- Closes one end of a magnet rotor's core and gives places for small trim weights when the rotor is balanced.
- Shaft seat: 36 mm, 119.5 mm long, starting at a 40 mm collar. The core takes 112 mm of it; two of these parts, one at each end, share the rest. The seat's last millimetre is a lead-in.
- Core: 64 mm across, with magnets outside that diameter. Its bore has 0.06 mm of play on the seat. Core and magnets weigh 2.4 kg, the whole rotor about 4 kg.
- The finished rotor has to pass a 74 mm bore.
- It must not short the magnets' flux at the core's end.
- 2,000 rpm, up to 110 °C.
- 20,000 a year.

Steel against the core's end would carry flux from pole to pole, so the ring is aluminium. It is turned from tube, parted off and drilled in a jig.

Two rings share 7.5 mm of seat. At 3 mm each they leave 1.5 mm, which keeps the rear one off the lead-in. The outside is 63 mm, just inside the core's edge, so the ring stays clear of the magnets.

The bore is 35.94 mm, a press of 0.06 mm. At 110 °C aluminium outgrows the shaft by 36 × 11e-6 × 90 = 0.036 mm, so some grip remains; adhesive backs it up.

Ten 6 mm holes on a 53 mm circle take glued brass plugs of 5.9 × 3 mm at every 36 degrees, and balancing putty for the fine correction. The core can sit 0.03 mm off centre, which puts 2,400 × 0.03 / 2 = 36 g·mm at each end; balance grade G 2.5 allows 12 µm at 2,000 rpm, so only 0.012 × 4,000 / 2 = 24 g·mm may stay. Holes of 4 mm would hold 38 mm³ of putty each, about 0.1 g; five side by side would correct 0.1 × 26.5 × 3.24 = 9 g·mm and leave 27. A plug weighs 0.7 g, and five correct 0.7 × 26.5 × 3.24 = 60 g·mm. The 6 mm holes leave 2 mm of wall to the ring's outside. The edges of one face are chamfered 0.3 mm.

CAD program (CadQuery, mm):

```python
"""Balance ring. Its holes take brass plugs and balancing putty."""

import cadquery as cq

ROTOR_SEAT_D = 36
BALANCE_D, BALANCE_T, BALANCE_CIRCLE, BALANCE_HOLE, BALANCE_HOLES = 63, 3, 53, 6, 10
PRESS = 0.03
BALANCE_BORE = ROTOR_SEAT_D - 2 * PRESS

balance = (
    cq.Workplane("XY")
    .circle(BALANCE_D / 2)
    .circle(BALANCE_BORE / 2)
    .extrude(BALANCE_T)
    .faces(">Z")
    .edges()
    .chamfer(0.3)
)
holes = (
    cq.Workplane("XY")
    .polarArray(BALANCE_CIRCLE / 2, 0, 360, BALANCE_HOLES)
    .circle(BALANCE_HOLE / 2)
    .extrude(BALANCE_T)
)

result = balance.cut(holes)
```
